A small toy car's body needs two identical flanks, 4,000 a year. Datum: drive shaft axis, y to the tail, z up, in mm.
- Inner face 9.6 from the car's centreline; hubs turn from 13.5 outward.
- Gear motor, 1.8 into the flank: boss 7.2 across at the datum; pip 4 across at y 12; hook 3 long, 5 high at y 31.7.
- Deck tabs, 3 thick. At z 13: 13.5 long at y 1 and 37.5, 15 long at y 75.3. At z -13: 13.5 long at y 1, 15 long at y 57.
- Chest plate against the front at y -12.4.
- Battery box from y 49 to 117, underside at z 15.6.
- Rear axle, 10.4 over its corners, turns at y 82.2, z -9.4.
- Loads: 20 N up from the axle; 0.078 N m of motor torque.
- Dry indoor use. It should look like a spiky creature.

The flank is a flat profile full of holes, so I laser-cut it from 3 mm MDF. That ends at 12.6 mm, 0.9 mm short of the hubs.

The shaft hole is 7.6 mm for the 7.2 mm boss. The pip takes at most 0.078 / 0.012 = 6.5 N in a slot 4.4 mm high and 6 mm long, so its height is held and its length left free. The hook gets an open 6.5 mm window.

The four closed deck slots are 2.95 mm high and 0.1 mm shorter than their tabs, for a press fit with glue. The rear upper slot opens into the flat top at z 14.5, which passes under the battery box.

The axle turns in an 11.5 mm hole. Its 20 N pushes up into about 15 mm of solid wood; the 2.25 mm ring below only carries the axle when the car is lifted. Twelve crest teeth and four tail teeth, rounded to 0.4 mm, give the creature its spikes.

CAD program (build123d, mm):

```python
"""Side plate, drawn flat from the drive shaft's axis: X here is the brief's y, Y is its z, and Z runs through the sheet."""

from math import cos, radians, sin, tan
from build123d import *

SHEET = 3
GRIP = 0.1  # interference along a deck tab
LIGHT_GRIP = 0.05  # interference across a deck tab's thickness
SLOT = SHEET - LIGHT_GRIP  # set SHEET to each batch's measured thickness
TOOTH_R = 0.4
DECK_Z = 11.5  # half the height between the decks
SLOT_Z, SEAT_Z = DECK_Z + SHEET / 2, DECK_Z + SHEET
FRONT_Y = -12.4
FRONT_TAB = (1, 13.5)  # middle and length
UPPER_TABS = [FRONT_TAB, (37.5, 13.5)]
SEAT_TAB = (75.3, 15)
LOWER_TABS = [FRONT_TAB, (57, 15)]
BROW_Z, BROW_R = 30, 6
CREST_TEETH, CREST_PITCH, CREST_TAPER = 12, 5.2, 0.97
CREST_TIP, CREST_TIP_SLOPE = (-2, 33.4), 11.7
CREST_ROOT_Y, CREST_ROOT_SLOPE, CREST_ROOT_AT = -5, 10, 0.42
STEP_Y = 48.7
TAIL_Y, TAIL_TEETH = 101.2, 4
TAIL_TIP, TAIL_STEP, TAIL_NOTCH, TAIL_LAST_NOTCH = (104, 11), (-4, -5.3), (-5.8, -1.6), -0.5
LOBE_R, LOBE_END = 8, 225  # the ring round the rear bearing, and the angle at which it meets the belly
BELLY_Z, BELLY_Y = -17.5, (48, 64)
WAIST_Z, WAIST_Y = -14.5, 36.5
WAIST_FRONT_Y, CHIN_Y, CHIN_R = 23.5, 12, 4
SHAFT_HOLE_D, PIP_SLOT = 7.6, (6, 4.4)  # the slot takes the motor's torque and leaves its length free
HOOK_Y, HOOK_WINDOW = 31.7, (6.5, 6.5)
MODULE = 0.5
LAST_TEETH = 12
OUTPUT_TEETH = 36
PIN_Y = MODULE * (LAST_TEETH + OUTPUT_TEETH) / 2
AXLE_Y, AXLE_Z, AXLE_HOLE_D = 82.2, -9.4, 11.5


def corners_at(sketch, points):
    """The sketch's corners that lie at the given points."""
    return [v for v in sketch.vertices() if any(abs(v.X - x) + abs(v.Y - y) < 1e-3 for x, y in points)]


def crest_points():
    """Tips and roots of the saw teeth, which get smaller toward the tail."""
    tips, roots, y = [], [], CREST_TIP[0]
    for k in range(CREST_TEETH):
        pitch = CREST_PITCH * CREST_TAPER**k
        root_y = y + CREST_ROOT_AT * pitch
        tips.append((y, CREST_TIP[1] - (y - CREST_TIP[0]) * tan(radians(CREST_TIP_SLOPE))))
        roots.append((root_y, BROW_Z - (root_y - CREST_ROOT_Y) * tan(radians(CREST_ROOT_SLOPE))))
        y += pitch
    roots[-1] = (STEP_Y, roots[-1][1])
    return tips, roots


tips, roots = crest_points()
tail_tips = [(TAIL_TIP[0] + k * TAIL_STEP[0], TAIL_TIP[1] + k * TAIL_STEP[1]) for k in range(TAIL_TEETH)]
tail_roots = [(y + TAIL_NOTCH[0], z + TAIL_NOTCH[1]) for y, z in tail_tips[:-1]]
tail_roots.append((AXLE_Y + LOBE_R, tail_tips[-1][1] + TAIL_LAST_NOTCH))
lobe_start = (AXLE_Y + LOBE_R, AXLE_Z)
lobe_end = (AXLE_Y + LOBE_R * cos(radians(LOBE_END)), AXLE_Z + LOBE_R * sin(radians(LOBE_END)))
brow, chin = (FRONT_Y, BROW_Z), (FRONT_Y, BELLY_Z)
with BuildPart() as plate:
    with BuildSketch() as outline:
        with BuildLine():
            Polyline((CHIN_Y, BELLY_Z), chin, brow, (CREST_ROOT_Y, BROW_Z),
                     *[p for pair in zip(tips, roots) for p in pair], (STEP_Y, SEAT_Z), (TAIL_Y, SEAT_Z),
                     *[p for pair in zip(tail_tips, tail_roots) for p in pair], lobe_start)
            TangentArc(lobe_start, lobe_end, tangent=(0, -1))
            TangentArc((BELLY_Y[1], BELLY_Z), lobe_end, tangent=(1, 0))
            Line((BELLY_Y[1], BELLY_Z), (BELLY_Y[0], BELLY_Z))
            TangentArc((BELLY_Y[0], BELLY_Z), (WAIST_Y, WAIST_Z), tangent=(-1, 0))
            Line((WAIST_Y, WAIST_Z), (WAIST_FRONT_Y, WAIST_Z))
            TangentArc((CHIN_Y, BELLY_Z), (WAIST_FRONT_Y, WAIST_Z), tangent=(1, 0))
        make_face()
        fillet(corners_at(outline, [brow]), BROW_R)
        fillet(corners_at(outline, [chin]), CHIN_R)
        fillet(corners_at(outline, tips + tail_tips + tail_roots[:-1]), TOOTH_R)
        # Slots for the decks, and an open notch in the battery seat
        for z, tabs in ((SLOT_Z, UPPER_TABS), (-SLOT_Z, LOWER_TABS)):
            for y, length in tabs:
                with Locations((y, z)):
                    Rectangle(length - GRIP, SLOT, mode=Mode.SUBTRACT)
        with Locations((SEAT_TAB[0], SLOT_Z)):
            Rectangle(SEAT_TAB[1] - GRIP, SHEET, mode=Mode.SUBTRACT)
        # Seats for the gear motor's boss, pip and strap hook
        Circle(SHAFT_HOLE_D / 2, mode=Mode.SUBTRACT)
        with Locations((PIN_Y, 0)):
            SlotOverall(*PIP_SLOT, mode=Mode.SUBTRACT)
        with Locations((HOOK_Y, 0)):
            Rectangle(*HOOK_WINDOW, mode=Mode.SUBTRACT)
        # Rear axle bearing
        with Locations((AXLE_Y, AXLE_Z)):
            Circle(AXLE_HOLE_D / 2, mode=Mode.SUBTRACT)
    extrude(amount=SHEET, dir=(0, 0, 1))

result = plate.part
```
